- The fixed core of a drone's outrunner motor: it carries stator and bearings, and bolts to the arm. Datum: arm's top face, on the motor axis.
- Arm: 10 mm thick, four M4 x 16 screws from below on a 30 mm circle, and a 10 mm clearance hole on the axis.
- Two 6 x 15 x 5 mm ball bearings, at heights 2 to 7 and 21 to 26 mm.
- Stator: 18 mm bore, from 11 to 25 mm high. Its windings hang down to 7.6 mm.
- Three 3.4 mm leads leave sideways, low down.
- The rotating bell, 50 mm across, comes down to 8.5 mm.
- Thrust of 65 N pulls the shaft upward. Torque is 1.5 N m at peak, and the stator's heat should reach the arm.
- 4,800 a year.

Everything here is concentric, so I turn it from 6061-T6 bar, which also leads heat down to the arm. The bearing seats are bored to 14.99 mm for a light press. Between them a 13 mm bore leaves a step at each end. The lower step takes the rotor's 65 N, since the shaft pulls the lower bearing up against it.

The tube outside is 17.96 mm, which leaves a glue film in the stator's bore. The bond covers about 790 mm², so 1.5 N m shears it at only 0.2 MPa. A 21 mm shoulder sets the stator's height. The wall round the upper bearing is 1.5 mm.

The flange is 39 mm across and 6 mm thick, which uses all the thread a 16 mm screw offers past the arm. It stays below the windings and the bell. Four milled notches turn it into a cross with 9 mm lobes round the screws, and the leads pass out through one notch. The seats are masked when it is anodised.

The model, in FreeCAD:

```python
"""Motor base."""

import math
import FreeCAD as App
import Part
from FreeCAD import Vector

MOTOR_PCD = 30
STATOR_BORE = 18
STATOR_Z = (11, 25)
BEARING_D = 15
BEARING_W = 5
BEARING_Z, STEP_BORE = (2, 21), 13
BASE_D, BASE_T, BASE_HUB_D, LOBE_W, NOTCH_R, SHOULDER_D = 39, 6, 24, 9, 4, 21
BASE_H = BEARING_Z[1] + BEARING_W
GLUE = 0.04
BEARING_PRESS = 0.01

Z_AXIS = Vector(0, 0, 1)


def turned(points):
    """A round piece, revolved from its half section (radius, z)."""
    section = Part.makePolygon([Vector(r, 0, z) for r, z in points + points[:1]])
    return Part.Face(section).revolve(Vector(0, 0, 0), Z_AXIS, 360)


def base_notches():
    """Four notches leave a cross of lobes; the leads come out through one."""
    inner, outer, off = BASE_HUB_D / 2, BASE_D / 2 + 3, LOBE_W / math.sqrt(2)
    corners = [(outer, off - outer), (outer, outer - off), (inner, inner - off), (inner, off - inner)]
    outline = Part.makePolygon([Vector(x, y, 0) for x, y in corners + corners[:1]])
    notch = Part.Face(outline).extrude(Vector(0, 0, BASE_T))
    # the two upright edges next to the hub
    edges = [e for e in notch.Edges if e.BoundBox.ZLength > BASE_T / 2 and e.CenterOfMass.x < inner + 0.01]
    notch = notch.makeFillet(NOTCH_R, edges)
    return [notch.rotated(Vector(0, 0, 0), Z_AXIS, angle) for angle in (0, 90, 180, 270)]


seat, step, tube, lead = (BEARING_D - BEARING_PRESS) / 2, STEP_BORE / 2, (STATOR_BORE - GLUE) / 2, 0.3
floor, ledge = BEARING_Z[0] + BEARING_W, BEARING_Z[1]
base = turned([(seat + lead, 0), (BASE_D / 2, 0), (BASE_D / 2, BASE_T), (SHOULDER_D / 2, BASE_T), (SHOULDER_D / 2, STATOR_Z[0]),
               (tube, STATOR_Z[0]), (tube, BASE_H - lead), (tube - lead, BASE_H), (seat + lead, BASE_H), (seat, BASE_H - lead),
               (seat, ledge), (step, ledge), (step, floor), (seat, floor), (seat, lead)])
base = base.cut(base_notches())

holes = []
for angle in (45, 135, 225, 315):
    a = math.radians(angle)
    center = Vector(MOTOR_PCD / 2 * math.cos(a), MOTOR_PCD / 2 * math.sin(a), -1)
    holes.append(Part.makeCylinder(4 / 2, BASE_T + 2, center))
base = base.cut(holes)

result = base
Part.show(result)
```
